A strain wave gear in a leg brace's hip or knee needs closing on its open side. The same part steadies the gear's fast input shaft and carries the joint's encoder ring. It turns with the joint's output. Heights are from the gear ring's end face.

- Output bore: 85 mm, open for 3 mm above the gear ring. The ring has four M3 threads on a 77 mm circle.
- Input shaft bearing: 15 × 24 × 5 mm, from −2.6 to 2.4. The belt above loads it sideways with up to 230 N.
- Encoder ring: 54 mm bore, 70 mm outside, 1 mm thick, true to the axis. The fixed reader's underside is at 3.4, and needs a gap of 0.4 mm or more. It overhangs the screws' circle.
- The belt pulley's underside is at 3.7.
- Inside the gear ring: a thin toothed cup, 63.2 mm outside, with its open edge at 0. It does not turn with the output. In it the wave generator turns fast, with its top at −0.5 and a 30 mm recess in its middle down to −3.
- 160 a year.

Everything here must fit under the reader at 3.4 mm. The disc is 2 mm thick; with the 1 mm ring on it, the gap is just 0.4 mm. Ordinary screw heads would strike the reader as the joint turns, so the four M3 screws are countersunk flush.

The rim is 84.98 mm and centres in the output's bore. A 28 mm hub holds the bearing in a 2 mm wall. It reaches 2.1 mm down into the gear, and up to 3.2 mm, where a lip of 21.5 mm bore keeps the bearing from rising. That leaves 0.5 mm to the pulley. A step of 53.94 mm, 0.7 mm high, centres the encoder ring for bonding.

Rim and bearing seat are turned in one holding, because any error between them would make the input shaft run out of line. The loads are small, so 6061 is enough.

A flat underside would lie on the edge of the gear's cup with no gap, and would rub on it whenever the joint turns. So the underside has a recess 0.5 mm deep, from the hub out to 66 mm. That leaves the disc 1.5 mm thick there, and still seats it on the gear ring round the screws.

CAD program (FreeCAD, mm):

```python
"""Gear lid. Centred in the output's bore, on the gear ring, whose end face lies at z = 10; it carries the input shaft's upper bearing and centres the encoder's ring."""

import math

import FreeCAD as App
import Part
from FreeCAD import Vector

CLEAR = {3: 3.4, 4: 4.5, 5: 5.5, 6: 6.6, 8: 9}  # ISO 273 medium
SUNK_HEAD = 2.24  # ISO 10642, times the thread
LEAD = 0.4
SLIP = 0.02
BOND = 0.06


def circle_of(diameter, count, start=0):
    angles = [math.radians(start + 360 * k / count) for k in range(count)]
    return [(diameter / 2 * math.cos(a), diameter / 2 * math.sin(a)) for a in angles]


GEAR = {"outside": 85, "width": 7, "circle": 79, "teeth_d": 63.5, "length": 17, "boss": 40, "boss_t": 5, "pilot": 24, "bolts": 32, "bore": 14, "flat": 6, "ratio": 100}  # short cup set 25
HUB_FACE = -7
GEAR_TOP = HUB_FACE + GEAR["length"]
LID_SCREWS = circle_of(77, 4)
LID_T, LID_HUB, LID_HUB_Z = 2, 28, (7.9, 13.2)
LID_BEARING = (15, 24, 5)
LID_BEARING_Z = 7.4
LID_LIP = 21.5
LID_RECESS = (66, 0.5)  # diameter and depth, over the edge of the gear's cup, which does not turn with the lid
ENCODER_RING = (54, 70, 1)


def top(points, z):
    return [Vector(x, y, z) for x, y in points]


def hole(shape, mouths, d, depth, lead=0):
    for mouth in mouths:
        shape = shape.cut(Part.makeCylinder(d / 2, depth, mouth - Vector(0, 0, depth)))
        if lead:
            shape = shape.cut(Part.makeCone(d / 2, d / 2 + lead, lead, mouth - Vector(0, 0, lead)))
    return shape


def sunk(shape, mouths, thread, depth):
    return hole(shape, mouths, CLEAR[thread], depth, (SUNK_HEAD * thread - CLEAR[thread]) / 2)


def half_section(steps):
    """Half section of a round piece through (diameter, z) or (diameter, z, chamfer), on the XZ plane."""
    points = []
    for before, (d, z, *edge), after in zip(steps[-1:] + steps, steps, steps[1:] + steps[:1]):
        corner = Vector(d / 2, 0, z)
        points += [corner + (Vector(p[0] / 2, 0, p[1]) - corner).normalize() * edge[0] for p in (before, after)] if edge else [corner]
    return Part.Face(Part.makePolygon(points + points[:1]))


d, face, (low, high), lip = GEAR["outside"] - SLIP, GEAR_TOP + LID_T, LID_HUB_Z, LID_BEARING_Z + LID_BEARING[2]
step, step_top = ENCODER_RING[0] - BOND, face + 0.7
recess, roof = LID_RECESS[0], GEAR_TOP + LID_RECESS[1]
section = half_section([(LID_BEARING[1], low, LEAD), (LID_HUB, low, LEAD), (LID_HUB, roof), (recess, roof), (recess, GEAR_TOP), (d, GEAR_TOP, 0.3), (d, face), (step, face), (step, step_top), (LID_HUB, step_top),
                        (LID_HUB, high), (LID_LIP, high), (LID_LIP, lip), (LID_BEARING[1], lip)])
lid = section.revolve(Vector(0, 0, 0), Vector(0, 0, 1), 360)
lid = sunk(lid, top(LID_SCREWS, face), 3, LID_T)

result = lid.removeSplitter()
Part.show(result)
```
